Along each long side of the cart, the removable deck plates need a fixed border that protects their edges and finishes the deck.

- It lies on the top flange of a side channel. The flange is 90 wide; take its outer edge as datum.
- The deck plates are 12 thick, lie on the same flange, and need at least 40 of it. Leave a 3 mm seam to them.
- Each border piece runs 3780, from the cart's middle to where the corner is cut off.
- Its outer face must be flush with the channel, as folding arms come to rest against it, and the heads of their hinges, 110 wide, are welded across both.
- Loads may be dragged across it.

Quantity: 80 a year, indoors, painted.

The flange's 90 mm has to be shared. A border 40 wide, plus the 3 seam, leaves 47 for the deck plates, and it is still wide enough to weld along and to take knocks from an arm or a dragged load.

Thickness follows the plates: 12, so the top is flush and nothing catches. That makes it plain flat bar, 40 × 12 in S355, sawn to 3780 and welded to the flange. Cutting it from plate would give the same piece with more waste and two long cut edges. It lies on the channel over its whole length, so it needs no stiffness of its own. Its ends are square, to butt against the next piece at the cart's middle and against the end border at the corner.

A bar with square edges would have no place for its long weld: the outer edge is flush with the flange, and a fillet in the 3 mm seam would get under the deck plates. So the lower outer edge has a chamfer of 5 × 45° over its whole length; the weld fills that groove and is ground flush, and the hinge heads follow. The same bar serves both sides of the cart, turned end for end so that the groove faces outward.

The model, in OpenSCAD:

```openscad
// Side rim, centred on the origin, with x along it and z up. It lies on the flange at z = -6, with its weld groove along the flange's outer edge at y = 20; on the cart's other side it is turned end for end.

$fn = 96;

LENGTH = 8400;
CORNER = 420;
DECK_T = 12;
RIM_W = 40;
WELD_GROOVE = 5;  // chamfer that the long weld fills
NOSE_X = LENGTH / 2;
SIDE_X = NOSE_X - CORNER;

length = SIDE_X;
width = RIM_W;
height = DECK_T;

module bar() {
    rotate([90, 0, 90])
        linear_extrude(height = length, center = true)
            polygon([
                [-width / 2, -height / 2],
                [width / 2 - WELD_GROOVE, -height / 2],  // the lower outer edge
                [width / 2, -height / 2 + WELD_GROOVE],
                [width / 2, height / 2],
                [-width / 2, height / 2]
            ]);
}

bar();
```
